A camera mast, a tube of 45 mm, rises through the deck of a rover and needs a footing below it. Its axis is 27.5 mm outside the trunk's flat side wall, and its lower end is 96 mm below the deck's underside. The wall has 5.5 mm holes, 34 mm ahead of and behind the axis, at 10 and 90 mm below the deck; one more, on the axis at 50 mm, lines up with a cross hole in the tube. The deck also needs support at a screw 32.5 mm further out than the axis and 16 mm astern. Three 3 mm leads enter the tube from below. A 50 N knock may hit the tube 438 mm above the deck's underside. Water runs down it. Three feet a year are enough.

The foot joins a round tube to a flat wall and a deck, in directions that would take several milled or welded pieces. At three a year I sinter it from PA12 in one.

The socket is 45.6 mm wide and 96 mm deep, with 3.7 mm walls. Its length turns the knock into a gentle pair of forces. About its middle the knock makes 50 × 0.488 = 24 N m. The wall's screws are 80 mm apart in height, so each of the two in tension holds about 150 N, through a flange 84 × 100 mm and 8 mm thick.

An M5 bolt crosses foot, tube and wall, with a flat seat for its head on the round side. The 4 mm floor carries the tube, and its 22 mm hole admits the leads and lets water out. An ear 18 mm deep reaches out under the deck, with a pilot for the deck's screw.

The model, in build123d:

```python
"""Mast foot. A long socket on the mast's axis, with a flange against the side wall and an ear under the deck.

z = 0 is its underside, 100 below the deck's; x points away from the wall, y astern."""

from build123d import *

ON = (Align.CENTER, Align.CENTER, Align.MIN)
CUT = Mode.SUBTRACT
CLEAR = {3: 3.4, 4: 4.5, 5: 5.5, 6: 6.6}
PILOT = 3.1  # for 3.9 screws that cut their own thread
EDGE_DEEP, TOP_DEEP = 14, 18  # depths of the ear's pilot and of the ear
HULL_HALF = 120
GUSSET_Y = (-370, -172, 50, 172)  # the deck's supports along the rover; this foot is the last
GUSSET_TOP_SCREW = 60
MAST_D = 45
MAST_OFF = 5
MAST_Y = 156
MAST_X = HULL_HALF + MAST_OFF + MAST_D / 2
MAST_PLAY = 0.3  # a side, between tube and socket
FOOT_H, FOOT_D, FOOT_PAD, FOOT_FLANGE, FOOT_FLOOR, FOOT_BOLT_Z, FOOT_SEAT = 100, 53, 84, 8, 4, 50, 28  # under the deck, bolted through the wall
FOOT_SCREWS = [(y, z) for y in (-34, 34) for z in (10, 90)]
FOOT_EAR = (HULL_HALF + GUSSET_TOP_SCREW - MAST_X, GUSSET_Y[-1] - MAST_Y)  # the deck's screw, from the mast's axis
MAST_WAY = 22

reach = MAST_X - HULL_HALF
with BuildPart() as foot:
    with BuildSketch():
        Circle(FOOT_D / 2)
        Rectangle(reach, FOOT_D - FOOT_FLANGE, align=(Align.MAX, Align.CENTER))
        with Locations((-reach, 0)):
            Rectangle(FOOT_FLANGE, FOOT_PAD, align=(Align.MIN, Align.CENTER))
    extrude(amount=FOOT_H)
    with BuildSketch(Plane.XY.offset(FOOT_H)):
        SlotCenterPoint((FOOT_EAR[0] / 2, FOOT_EAR[1] / 2), FOOT_EAR, 12)
    extrude(amount=-TOP_DEEP)
    with Locations(Plane.YZ), Locations((0, FOOT_BOLT_Z)):
        Cylinder(7, FOOT_SEAT, align=ON)  # flat seat for the bolt
        Cylinder(CLEAR[5] / 2, 2 * FOOT_D, mode=CUT)
    with Locations((0, 0, FOOT_H)):
        CounterSinkHole(MAST_D / 2 + MAST_PLAY, MAST_D / 2 + 1, FOOT_H - FOOT_FLOOR, 90)
        Hole(MAST_WAY / 2)
        with Locations(FOOT_EAR):
            Hole(PILOT / 2, EDGE_DEEP)
    with Locations(Plane.YZ.offset(-reach)), Locations(*FOOT_SCREWS):
        Cylinder(CLEAR[5] / 2, FOOT_FLANGE, align=ON, mode=CUT)

result = foot.part
```
